In a pallet truck's lift, a pair of links on each side holds the end of a crank at a fixed distance from the deck while the forks rise. The upper pin is the datum; the lower one lies 11 mm forward of it and 108 mm below, and both are 19.96 mm in diameter. The pair straddles eyes 25 mm thick, with 13 mm from the centreline to each link's inner face, and the pins' clips start 26.5 mm out; each pair carries 6.5 kN in compression and swings only a few degrees, and 800 links are needed a year.

Each link takes half of 6.5 kN, about 3.3 kN, over 109 mm, so it can be a plain flat bar. I laser cut it from 12 mm S355, with ends of 20 mm radius and straight sides.

The two 20 mm holes are reamed, because their 108.6 mm centres set how far the crank turns, and both links of a pair must share the load. Bearing pressure is 3,300 / (20 × 12) = 14 MPa, low enough for the pins to sit in bare steel; the turning can be left to bushes in the eyes. There are 10 mm of steel round each hole.

From 13 mm out, a 12 mm link ends at 25 mm. That leaves 1.5 mm before the clip for a shim, which takes up the scatter of plate and coating.

The model, in FreeCAD:

```python
"""Lift link, where it stands with the forks down: y runs from the fork heel toward the fork tips, so forward is -y, and z runs up from the floor.
The upper pin, the brief's datum, is at y = -218, z = 283; x = 0 is the middle of the link's thickness."""

import FreeCAD as App
import Part
from FreeCAD import Vector

CRANK_TIP = (-229, 175)
LINK_TOP = (-218, 283)
PIN_D = 20
STRAP_T = 12
LEAD_IN = 0.5

X = Vector(1, 0, 0)


def lobed(a, b, radius, x):
    """A lever's outline: tangents round two equal lobes, on the plane at x."""
    a, b = Vector(x, *a), Vector(x, *b)
    along = (a - b).normalize() * radius
    side = X.cross(along)
    return Part.Face(Part.Wire([
        Part.Arc(a - side, a + along, a + side).toShape(),
        Part.LineSegment(a + side, b + side).toShape(),
        Part.Arc(b + side, b - along, b - side).toShape(),
        Part.LineSegment(b - side, a - side).toShape(),
    ]))


def seats(x, points, d, depth):
    """Reamed or bored holes right through, with a lead-in at each end."""
    r = d / 2
    tools = []
    for point in points:
        start = Vector(x, *point)
        bore = Part.makeCylinder(r, depth - 2 * LEAD_IN, start + X * LEAD_IN, X)
        tools.append(bore.multiFuse([
            Part.makeCone(r + LEAD_IN, r, LEAD_IN, start, X),
            Part.makeCone(r, r + LEAD_IN, LEAD_IN, start + X * (depth - LEAD_IN), X),
        ]))
    return tools


t = STRAP_T
part = lobed(LINK_TOP, CRANK_TIP, 20, -t / 2).extrude(X * t)
for seat in seats(-t / 2, [LINK_TOP, CRANK_TIP], PIN_D, t):
    part = part.cut(seat)

result = part.removeSplitter()
Part.show(result)
```
